- Fixed contact of one contactor pole: it carries motor current from the supply lead's lug to a silver tip. Datum: the clamping screw's axis and the moulded base's top face.
- An M4 screw clamps it through a 0.8 mm plate. The plate's straight edge lies 5.65 mm inward of the screw, and the plate must not spin as the screw is tightened.
- Lug: 11 mm long, centred 12.5 mm outward, with a slot 9.41 mm wide and 1.5 mm high.
- Silver tip: 6.4 mm across, on the underside, centred 39.5 mm inward. A moving bridge presses it upward with 4 N; its overtravel is 1.5 mm.
- Housing groove over it, from 10 to 23 mm inward: 10.9 mm wide, its roof 1.9 mm above the base.
- A sliding yoke begins 45 mm inward.
- 27 A continuous; the lead has 5.3 mm².
- 9,000 a year, three per contactor.

Current and stiffness set the section. I use copper ETP strip, 10.5 × 1.5 mm, blanked in a die and tinned.

**Current.** At the screw's 4.3 mm hole the section is smallest: 6.2 × 1.5 = 9.3 mm². That means 2.9 A/mm² at 27 A, against 5.1 in the lead, so the contact is not the hot spot.

**Stiffness.** The bridge lifts the free end. Reckoned from the screw, it rises 4 × 39.5³/(3 × 120,000 × 2.95) ≈ 0.23 mm, a small part of the 1.5 mm overtravel. Copper 1 mm thick would rise about 0.8 mm and use up half the overtravel.

**Ends.** The outer end narrows to a 9.5 mm tongue, which is a press fit in the lug's slot. The inner end runs 4 mm past the tip's centre, enough to seat the tip, and stops 1.5 mm short of the yoke.

**Peg.** A 3.5 mm peg, half-sheared 0.8 mm up from the strip, stands 0.1 mm from the clamping plate's edge and stops it from spinning. It needs no extra piece.

CAD program (CadQuery, mm):

```python
"""Line contact. The clamping screw's axis is at X = -54.5, the base's top face at Z = 19; inward is +X."""

import cadquery as cq

M4_CLOSE = 4.3
BAR = 1.5  # thickness of the strip
LUG_L = 11
TONGUE = 9.5
BASE_TOP = 19
CONTACT_END = 11
CONTACT_W = 10.5
CONTACTOR_LUG_X = -67
LINE_SCREW_X = -54.5
PEG_X, PEG_D, PEG_H = LINE_SCREW_X + 7.5, 3.5, 0.8

lug_end = CONTACTOR_LUG_X + LUG_L / 2
strap_l = -CONTACT_END - lug_end

strap = (
    cq.Workplane("XY", origin=(0, 0, BASE_TOP))
    .moveTo(lug_end + strap_l / 2, 0)
    .rect(strap_l, CONTACT_W)
    .extrude(BAR)
    .moveTo(CONTACTOR_LUG_X, 0)
    .rect(LUG_L, TONGUE)
    .extrude(BAR)
    .moveTo(LINE_SCREW_X, 0)
    .circle(M4_CLOSE / 2)
    .cutBlind(BAR)
    .moveTo(PEG_X, 0)
    .circle(PEG_D / 2)
    .cutBlind(PEG_H)
)

# half-sheared; keeps the pressure plate from turning
peg = (
    cq.Workplane("XY", origin=(PEG_X, 0, BASE_TOP + BAR))
    .circle(PEG_D / 2)
    .extrude(PEG_H)
)

result = strap.union(peg)
```
